At the foot of a damper's cylinder, a valve body must throttle oil leaving for the reserve and let it return freely. It stands on a ledge inside a 32 mm hole, flat from 25 mm in diameter outward. From 3 mm above the ledge the hole widens as a funnel, to 35.2 mm at 6 mm, where a tube of 37 mm bore takes over. The cylinder, 27 mm in bore and 30 mm outside, starts 8 mm above the ledge and is pressed on it. An 8 mm pin through the centre holds a stack of bending discs below and one lifting check disc above, all 23 mm across. Flow is 66 ml/s each way; on the way out the discs hold 38 bar. Slow strokes need a small permanent leak. The body is lowered in blind. It works in mineral oil, and 30,000 are built yearly.

Ports, seats and feet all run along one axis, so the body can be pressed from powder and sintered at this volume. The spigot and seats are then finished, and the pores sealed so oil can't seep through.

Six ports alternate on an 18 mm circle. Three of 3.2 mm end in raised lands on top, under the check disc; returning oil passes them at 66,000 / 24 = 2.8 m/s, almost freely. Three of 1.8 mm end in lands below, on the bending discs. They lose only about 1 bar of the 38, so the discs set the force. A notch 1.5 mm wide and 0.3 mm deep in one lower land gives the leak.

A 27.03 mm spigot grips the cylinder, whose end rests on a 30 mm flange. Below, six feet, 5 mm high, stand clear of the discs and let oil out between them. Their chamfered edges find the hole. At 38 bar they carry about 2,200 N on 110 mm², or 20 MPa.

The model, in CadQuery:

```python
"""Base valve. It stands on six chamfered feet, between which the oil passes to the reserve.
z = 0 is the flange's underside, 5 mm above the ledge"""

import math

import cadquery as cq

LEDGE_D = 32
STUD_D = 8
BORE = 27
SPIGOT_GRIP, SLIP_PLAY = 0.03, 0.1  # the spigot is pressed into the cylinder, and the feet slip into the hole
VALVE_HOLE, PORTS, PORT_CIRCLE, PORT_D, BASE_PORT_D = STUD_D + 0.2, 3, 18, 3.2, 1.8
LAND_W, LAND_H, LAND_DRAFT, BLEED_W, BLEED_DEPTH = 5.2, 0.8, 10, 1.5, 0.3
HUB_STEP_D = 12.5
FOOT_H, FOOT_W, FOOT_BORE, FOOT_CHAMFER, BASE_FLANGE_D, BASE_FLANGE_T, BASE_VALVE_T = 5, 8, 25, 1, 30, 3, 8


def turned(x, y, angle):
    """The point (x, y), turned about the origin."""
    a = math.radians(angle)
    return x * math.cos(a) - y * math.sin(a), x * math.sin(a) + y * math.cos(a)


def valve(body, height, damping_port):
    """Gives a valve body its seats and ports. Three ports end in lands on top, under the check disc; the three between them
    end in lands below, on the bending discs. Each port's other mouth lies low, and is always open"""
    half_pitch = 180 / PORTS

    # hub and lands on top are one outline, drafted as a whole
    side = LAND_W / 2
    root = math.sqrt((HUB_STEP_D / 2) ** 2 - side**2)
    upper = cq.Workplane("XY", origin=(0, 0, height)).moveTo(root, -side)
    for i in range(PORTS):
        angle = 2 * half_pitch * i
        upper = (
            upper.lineTo(*turned(PORT_CIRCLE / 2, -side, angle))
            .threePointArc(turned(PORT_CIRCLE / 2 + side, 0, angle), turned(PORT_CIRCLE / 2, side, angle))
            .lineTo(*turned(root, side, angle))
            .threePointArc(
                turned(HUB_STEP_D / 2, 0, angle + half_pitch),
                turned(root, -side, angle + 2 * half_pitch),
            )
        )
    upper = upper.close().extrude(LAND_H, taper=LAND_DRAFT)

    lower = cq.Workplane("XY").circle(HUB_STEP_D / 2).extrude(LAND_H, taper=LAND_DRAFT)
    land = (
        cq.Workplane("XY")
        .center(PORT_CIRCLE / 4, 0)
        .slot2D(PORT_CIRCLE / 2 + LAND_W, LAND_W)
        .extrude(LAND_H, taper=LAND_DRAFT)
    )
    for i in range(PORTS):
        lower = lower.union(land.rotate((0, 0, 0), (0, 0, 1), half_pitch * (2 * i + 1)))

    # bleed notch for slow strokes
    notch = (
        cq.Workplane("XY")
        .box(LAND_W / 2, BLEED_W, LAND_H, centered=(False, True, False))
        .translate((PORT_CIRCLE / 2, 0, BLEED_DEPTH - 2 * LAND_H))
        .rotate((0, 0, 0), (0, 0, 1), half_pitch)
    )
    return (
        body.union(upper)
        .union(lower.mirror("XY"))
        .cut(valve_holes(damping_port, height + 2 * LAND_H))
        .cut(notch)
    )


def valve_holes(damping_port, reach):
    return (
        cq.Workplane("XY")
        .circle(VALVE_HOLE / 2)
        .polarArray(PORT_CIRCLE / 2, 0, 360, PORTS)
        .circle(PORT_D / 2)
        .polarArray(PORT_CIRCLE / 2, 180 / PORTS, 360, PORTS)
        .circle(damping_port / 2)
        .extrude(reach, both=True)
    )


def base_valve_feet():
    length = FOOT_H + BASE_FLANGE_T
    bars = (
        cq.Workplane("XY", origin=(0, 0, -FOOT_H))
        .polarArray(LEDGE_D / 2, 0, 360, 2 * PORTS)
        .rect(LEDGE_D / 2, FOOT_W)
        .extrude(length)
    )
    return (
        cq.Workplane("XY", origin=(0, 0, -FOOT_H))
        .circle(LEDGE_D / 2 - SLIP_PLAY)
        .circle(FOOT_BORE / 2)
        .extrude(length)
        .intersect(bars)
    )


toe = LEDGE_D / 2 - SLIP_PLAY - 0.15
foot_chamfer = (
    cq.Workplane("XZ")
    .polyline([
        (toe - FOOT_CHAMFER, -FOOT_H),
        (LEDGE_D, -FOOT_H),
        (LEDGE_D, FOOT_CHAMFER - FOOT_H),
        (toe, FOOT_CHAMFER - FOOT_H),
    ])
    .close()
    .revolve(360, (0, 0, 0), (0, 1, 0))
)
body = (
    cq.Workplane("XY")
    .circle(BASE_FLANGE_D / 2)
    .extrude(BASE_FLANGE_T)
    .union(cq.Workplane("XY").circle((BORE + SPIGOT_GRIP) / 2).extrude(BASE_VALVE_T))
    .union(base_valve_feet())
    .cut(foot_chamfer)
)

result = valve(body, BASE_VALVE_T, BASE_PORT_D)
```
